Wanted: a support that holds a small filter, regulator and lubricator above the end of a valve actuator.
- It stands on a flat steel foot on the actuator's top, held by two M5 screws 30 mm apart across the actuator.
- The air unit, about 0.6 kg, hangs from an arm on one M6 bolt. The bolt lies 34 mm outboard of the M5 screws, 6.5 mm to one side of the middle and 126.5 mm above the foot. The unit's own middle is 56 mm further out.
- Air units with shorter bowls must also fit; they need the bolt lower, down to 30 mm above the foot.
- People will grab the unit: 100 N at the bolt, in or out, must not bend the support for good.
- Plant room, hosed down.
- 3,000 are needed each year.

A hand is a far heavier load than the unit. The weight bends the upright by 6 N × 56 mm = 0.34 Nm, while 100 N at the bolt gives over 10 Nm at the foot of the slots.

An L of flat steel, 50 wide and 140 high with a 41 foot, does the job with one bend. Two slots, each 7 wide, let the M6 bolt slide through 100 mm, and the second slot offers another place 13 mm to the side. They leave 36 mm of width. In 3 mm sheet that gives 100 × 104 / (36 × 3² / 6) = 193 MPa where the slots begin. When the unit is pushed inward, the foot sees 100 × 126.5 / (39 × 3² / 6) = 216 MPa across its screw holes. Mild deep-drawing sheet could yield at that, so I take S355.

The blank is laser cut, bent to an inside radius of 3 mm, one thickness, and powder coated. The two 5.5 holes lie 34 mm from the upright's outer face, well clear of the bend.

The part in FreeCAD (millimetres):

```python
"""Air unit bracket."""

from math import cos, radians, sin

import FreeCAD as App
import Part
from FreeCAD import Vector

TOP_HOLES = [(x, y) for x in (-40, 40) for y in (-15, 15)]  # VDI/VDE 3845, 80 x 30
SHEET = 2
BEND_R = 2
POST_X, POST_T, POST_W, POST_H, POST_FOOT, POST_SLOT, POST_SLOT_Y = -74, 3, 50, 140, 41, (26, 126), 6.5


def bent_strip(height, foot, thickness, width):
    """Feature: a strip along y whose outer face runs down the z axis and out along x."""
    r = thickness * (1 + BEND_R / SHEET)

    def point(x, z):
        return Vector(x, -width / 2, z)

    def bend(radius):
        middle = r - radius * cos(radians(45))
        return Part.Arc(point(r - radius, r), point(middle, middle), point(r, r - radius)).toShape()

    outline = Part.Wire([
        Part.makeLine(point(0, height), point(0, r)),
        bend(r),
        Part.makeLine(point(r, 0), point(foot, 0)),
        Part.makeLine(point(foot, 0), point(foot, thickness)),
        Part.makeLine(point(foot, thickness), point(r, thickness)),
        bend(r - thickness),
        Part.makeLine(point(thickness, r), point(thickness, height)),
        Part.makeLine(point(thickness, height), point(0, height)),
    ])
    return Part.Face(outline).extrude(Vector(0, width, 0))


def slot(width, y, z0, z1, depth):
    """An upright slot from x = 0 to the depth, its end centres at z0 and z1."""
    r = width / 2 - 0.001
    dy = width / 2 - r
    corners = [(y + dy, z1 + dy, 0), (y - dy, z1 + dy, 90), (y - dy, z0 - dy, 180), (y + dy, z0 - dy, 270)]
    arcs = [
        [Vector(0, v + r * cos(radians(a + turn)), w + r * sin(radians(a + turn))) for turn in (0, 45, 90)]
        for v, w, a in corners
    ]
    edges = []
    for i, arc in enumerate(arcs):
        edges.append(Part.Arc(*arc).toShape())
        edges.append(Part.makeLine(arc[2], arcs[(i + 1) % 4][0]))
    return Part.Face(Part.Wire(edges)).extrude(Vector(depth, 0, 0))


POST_HOLES = [(x - POST_X, y) for x, y in TOP_HOLES if x < 0]

post = bent_strip(POST_H, POST_FOOT, POST_T, POST_W)
for y in (-POST_SLOT_Y, POST_SLOT_Y):
    post = post.cut(slot(7, y, *POST_SLOT, POST_T))
for x, y in POST_HOLES:
    post = post.cut(Part.makeCylinder(5.5 / 2, POST_T, Vector(x, y, 0)))

result = post
Part.show(result)
```
